A mower's hand lever pulls a Bowden wire, and something has to hold the end of its sheath. Design that bracket, 300 a year.

It stands on a flat steel flange and is held by one M8 bolt, which is the datum. The flange's edge is 20 mm outboard of the bolt. The sheath ends in an M6 threaded adjuster with a nut on either side. The adjuster's axis runs fore and aft, straight above the bolt's line, 48 mm over the flange, and its seat should be about 25 mm ahead of the bolt. The wire hooks onto the lever 127 mm behind the bolt, so the sheath pushes rearward.

That push is 430 N in normal use. If the clutch jams while someone forces the lever, expect about 700 N, and the bracket must not take a set. Outdoors, with engine vibration.

A folded angle does the job with one bend. The foot points rearward under the push, so its toe bears on the flange while the bolt holds it down.

The worst section is across the foot at the bolt hole. 700 N acts 45.6 mm above the plate's middle, which gives 32 N m. With 34 mm of width less the 9 mm hole, 4.76 mm plate sees about 340 MPa. S235 would bend, while S355 just holds. Normal use gives 208 MPa.

The plate is laser cut and folded to a 7 mm inside radius, then powder coated. The foot is 42 mm long with its hole 26 mm from the front face. The upright is 60 mm high, with a 6.6 mm hole at 48 mm and its top corners rounded to 12 mm. At 34 mm wide it stays 3 mm inside the flange's edge.

The part in FreeCAD (millimetres):

```python
"""Cable anchor.

x runs to the rear and z up. The origin is on the upright's front face, at the foot's underside and mid-width, 26 mm ahead of the bolt.
"""

import math
import FreeCAD as App
import Part
from FreeCAD import Vector

PLATE = 4.76
CLEAR = {3: 3.2, 4: 4.5, 5: 5.5, 6: 6.6, 8: 9, 10: 11, 12: 13, 20: 20.5}
HULL_TOP = 400
FLANGE_HOLES_X = (-418, -196, 104, 173, 294, 361)
ANCHOR_X, ANCHOR_Z, ANCHOR_W, ANCHOR_BEND_R = 147, 448, 34, 7

length = 42
top = ANCHOR_Z - HULL_TOP + 12
front = -ANCHOR_W / 2
bend = PLATE + ANCHOR_BEND_R  # the bend's centre in x and z, and its outer radius
outer_mid = bend - bend * math.sqrt(0.5)
inner_mid = bend - ANCHOR_BEND_R * math.sqrt(0.5)

section = Part.Wire([
    Part.makeLine(Vector(length, front, 0), Vector(bend, front, 0)),
    Part.Arc(Vector(bend, front, 0), Vector(outer_mid, front, outer_mid), Vector(0, front, bend)).toShape(),
    Part.makeLine(Vector(0, front, bend), Vector(0, front, top)),
    Part.makeLine(Vector(0, front, top), Vector(PLATE, front, top)),
    Part.makeLine(Vector(PLATE, front, top), Vector(PLATE, front, bend)),
    Part.Arc(Vector(PLATE, front, bend), Vector(inner_mid, front, inner_mid), Vector(bend, front, PLATE)).toShape(),
    Part.makeLine(Vector(bend, front, PLATE), Vector(length, front, PLATE)),
    Part.makeLine(Vector(length, front, PLATE), Vector(length, front, 0)),
])
anchor = Part.Face(section).extrude(Vector(0, ANCHOR_W, 0))

corners = [e for e in anchor.Edges
           if abs(e.CenterOfMass.z - top) < 1e-3 and abs(abs(e.CenterOfMass.y) - ANCHOR_W / 2) < 1e-3]
anchor = anchor.makeFillet(12, corners)

bolt_hole = Part.makeCylinder(CLEAR[8] / 2, PLATE + 2, Vector(FLANGE_HOLES_X[3] - ANCHOR_X, 0, -1))
cable_hole = Part.makeCylinder(CLEAR[6] / 2, PLATE + 2, Vector(-1, 0, ANCHOR_Z - HULL_TOP), Vector(1, 0, 0))
anchor = anchor.cut(bolt_hole).cut(cable_hole)

result = anchor
Part.show(result)
```
